Please design the block that ties one arm tube into a drone's central frame. There are six in each aircraft, 360 a year.

Datum: the block's middle, on the tube's axis. The carbon tube is 40 mm outside and 38 mm inside, comes in from the outboard end and must stop within 20 mm inboard of the middle. Cables run on through it. Flat plates lie 24 mm above and below the axis. Both have M4 clearance holes at ±16 mm along the tube and ±19 mm across; under the battery one upper hole may stay empty.

A rotor lifts 70 N at 615 mm outboard. Two of the six also carry a landing leg through the lower four holes. A hard landing pushes up 1.4 kN at 148 mm outboard. Two others hold a payload by two lower holes each, and a hard landing pulls about 375 N down on each of these blocks. Outdoors, -10 to 45 °C.

The landing leg sets the screws: 1380 N x (148 - 16) / 32 mm puts 5.7 kN on two of them, 2.8 kN each. That asks for a proper thread in metal, so the block is milled from 6061-T6, with M4 threads 8 mm deep. The rotor's 43 N m is milder, about 900 N in each plate.

Only the screws need the full height. Two end flanges, 8 mm thick and 48 x 46 mm, carry them, and between the flanges I mill the block down to a 44 mm round waist.

The bore is 40.2 mm, which leaves a 0.1 mm glue line round the tube over 38 mm of length. A 2 mm lip at the inboard end stops the tube, and its 36 mm opening lets the cables through. One M3 thread in the waist takes a screw that pins the tube as well.

The model, in FreeCAD:

```python
"""Hub block. The origin is on the tube's axis at the inboard face, z points outboard and -x up; the brief's datum is at z = 20."""

import FreeCAD as App
import Part
from FreeCAD import Vector

RIGHT = (1, 0, 0)
PITCH = {2: 0.4, 2.5: 0.45, 3: 0.5, 4: 0.7}


def corners(x, y):
    return [(x, y), (-x, y), (-x, -y), (x, -y)]


TUBE_BOND = 0.1
ROOT_TUBE_D = 40
HUB_L = 40
HUB_W = 46
HUB_H = 48
HUB_FLANGE = 8
HUB_WAIST = 44
HUB_LIP = 2
HUB_PATTERN = corners((HUB_L - HUB_FLANGE) / 2, 19)
HUB_BORE = [(0, 0), (18.5, 0), (18, 0.5), (18, HUB_LIP), (ROOT_TUBE_D / 2 + TUBE_BOND, HUB_LIP), (ROOT_TUBE_D / 2 + TUBE_BOND, HUB_L - 0.6),
            (ROOT_TUBE_D / 2 + TUBE_BOND + 0.6, HUB_L), (0, HUB_L)]
# at, along, d, depth, kind, blind
HUB_HOLES = [*(([(s * HUB_H / 2, y, HUB_L / 2 + z) for z, y in HUB_PATTERN], (-s, 0, 0), 4, 8, "tap", True) for s in (1, -1)),
             ([(-HUB_WAIST / 2, 0, HUB_L / 2)], RIGHT, 3, 2.2, "tap", False)]


def drill(piece, *sets):
    """Holes in the piece being built. Blind tapped and reamed ones have their pilot below them."""
    for at, along, d, depth, kind, blind in sets:
        for mouth in at:
            piece = piece.cut(Part.makeCylinder(d / 2, depth, Vector(*mouth), Vector(*along)))
            if blind and kind in ("tap", "ream"):
                piece = piece.cut(Part.makeCylinder(pilot(d, kind) / 2, depth + 1.5, Vector(*mouth), Vector(*along)))
    return piece


def pilot(d, kind):
    return round(20 * (d - {"tap": PITCH.get(d), "ream": 0.2}.get(kind, 0))) / 20


def half_section(profile):
    points = [Vector(x, 0, z) for x, z in profile]
    return Part.Face(Part.makePolygon(points + points[:1]))


def slab(w, l, z0, z1, r):
    box = Part.makeBox(w, l, z1 - z0, Vector(-w / 2, -l / 2, z0))
    upright = [e for e in box.Edges if e.BoundBox.ZLength > (z1 - z0) / 2]
    return box.makeFillet(r, upright)


block = Part.makeCylinder(HUB_WAIST / 2, HUB_L)
for z in (0, HUB_L - HUB_FLANGE):
    block = block.fuse(slab(HUB_H, HUB_W, z, z + HUB_FLANGE, 1)).removeSplitter()
block = block.cut(half_section(HUB_BORE).revolve(Vector(0, 0, 0), Vector(0, 0, 1), 360))
block = drill(block, *HUB_HOLES)

result = block
Part.show(result)
```
